- Cover over the detent and interlock of a fuse switch's drive; it also shows ON and OFF. Fitted by hand, without tools.
- Datum: the handle shaft's axis, X right, Y up, Z forward from the switch's back.
- Frame below: front wall 2 mm thick, face at Z 61, with two windows at X 1.1 to 8.4, inner edges at Y ±47.8.
- The frame's side walls, X ±16.5 to ±18.5, rise to Z 69.2 within Y ±27. Each has a notch about 9 mm wide at Y 0, down to Z 63, to be covered.
- A 16.5 mm hub turns through the cap. Its mark points to -X in OFF and +Y in ON.
- An 8 mm detent ball, centre at X 0, Z 65.1, moves between Y -12.7 and -18.4, pushed sideways with 27 N. The frame guides its rear half.
- Fuse housings begin at X 18.5, a shaft collar at Z 77.
- Flame-resistant. 30,000 a year.

- Fitting without tools means snap hooks, so the cap is injection moulded in polycarbonate V0, which bends further before it breaks than glass-filled polyamide.
- The two hooks are about 1.2 mm thick and 10.8 mm long to the barb. They bend about 0.6 mm to enter: 1.5 x 1.2 x 0.6 / 10.8² = 0.9% strain. The barbs then sit behind the frame's 2 mm wall.
- The plate is 1.8 mm thick, with a flange at top and bottom that reaches the frame at Z 61. Its underside at Z 69.2 leaves the 8 mm ball 0.2 mm of play.
- Two rails, 6.9 mm apart, guide the front half of the ball and take their share of its side push.
- A rib inside each long edge, 12 mm wide, covers the notch in the frame's wall.
- The 17 mm hole clears the turning hub. Beside it, two ticks 0.3 mm deep stand where the hub's mark points in OFF and ON.
- A slide in the mould forms the barb of each hook.

CAD program (CadQuery, mm):

```python
"""Front cap."""

from math import cos, radians, sin, sqrt
import cadquery as cq

FRAME_W = 37
DRAFT = 0.6
SHUT_OFF = 3
FRAME_D = 61
CAP_BACK = 69.2
CAP_D = 71
THROW = 90
LOBE_Y, LOBE_R, BALL_D, DETENT_L = 9.4, 5, 8, 24  # detent of the handle
HOOK_X, HOOK_Y, NOTCH_X, NOTCH_Z = (1.6, 7.9), 48, (1.1, 8.4), 65  # the front cap's hooks, and the windows over them
COLLAR_D = 16.5
DETENT_SPRING = (7.5, 0.9)
SIDES = (1, -1)
LOBE = (LOBE_Y * sin(radians(THROW / 2)), -LOBE_Y * cos(radians(THROW / 2)))
BALL = (0, LOBE[1] - sqrt((LOBE_R + BALL_D / 2)**2 - LOBE[0]**2), (FRAME_D + CAP_BACK) / 2)
DETENT_Y = BALL[1] - sqrt((BALL_D / 2)**2 - (DETENT_SPRING[0] / 2 - DETENT_SPRING[1])**2) - DETENT_L


def mirrored(corners):
    """A whole outline from the corners of its right half."""
    return corners + [(-x, y) for x, y in corners[::-1]]


def pad(x0, x1, y0, y1, z0, z1, taper=DRAFT):
    """A pad or pocket from z0 that narrows toward z1 by its draft."""
    return (
        cq.Workplane("XY", origin=(0, 0, z0))
        .center((x0 + x1) / 2, (y0 + y1) / 2)
        .rect(abs(x1 - x0), abs(y1 - y0))
        .extrude(z1 - z0, taper=taper)
    )


def across(corners, x0, x1):
    """A profile in (y, z), extruded from x0 to x1."""
    return cq.Workplane("YZ", origin=(x0, 0, 0)).polyline(corners).close().extrude(x1 - x0)


w, back = FRAME_W / 2, CAP_BACK
cap = across(mirrored([(50.2, back), (50.3, FRAME_D), (51.8, FRAME_D), (51.7, CAP_D - 1.5), (50.2, CAP_D)]), -w, w - 0.1)
collar = cq.Workplane("XY", origin=(0, 0, back)).circle((COLLAR_D + 0.5) / 2).extrude(CAP_D - back, taper=DRAFT)
cap = cap.cut(collar)

for s in SIDES:
    # The detent's ball and spring run between two rails on the front frame and two on the cap.
    cap = cap.union(pad(s * 3.45, s * 4.9, DETENT_Y + 1, -10, back, BALL[2] + 2.2))
    cap = cap.union(pad(s * 14.7, s * 16.35, -6, 6, back, FRAME_D + 0.5))
    cap = cap.cut(pad(s * 16.4, s * 20, -4.5, 4.5, CAP_D, back, 0))
    cap = cap.cut(pad(*NOTCH_X, s * 49.8, s * 53, FRAME_D, NOTCH_Z, SHUT_OFF))
    hook = [(0, back), (0, 58.95), (-0.7, 58.95), (-0.7, 58.4), (0.4, 56), (1.1, 56), (1.25, back)]
    cap = cap.union(across([(s * (HOOK_Y + y), z) for y, z in hook], *HOOK_X))

tick = pad(-0.4, 0.4, 10, 13.5, CAP_D, CAP_D - 0.3, 0)
cap = cap.cut(tick).cut(tick.rotate((0, 0, 0), (0, 0, 1), THROW))  # ON and OFF ticks

result = cap
```
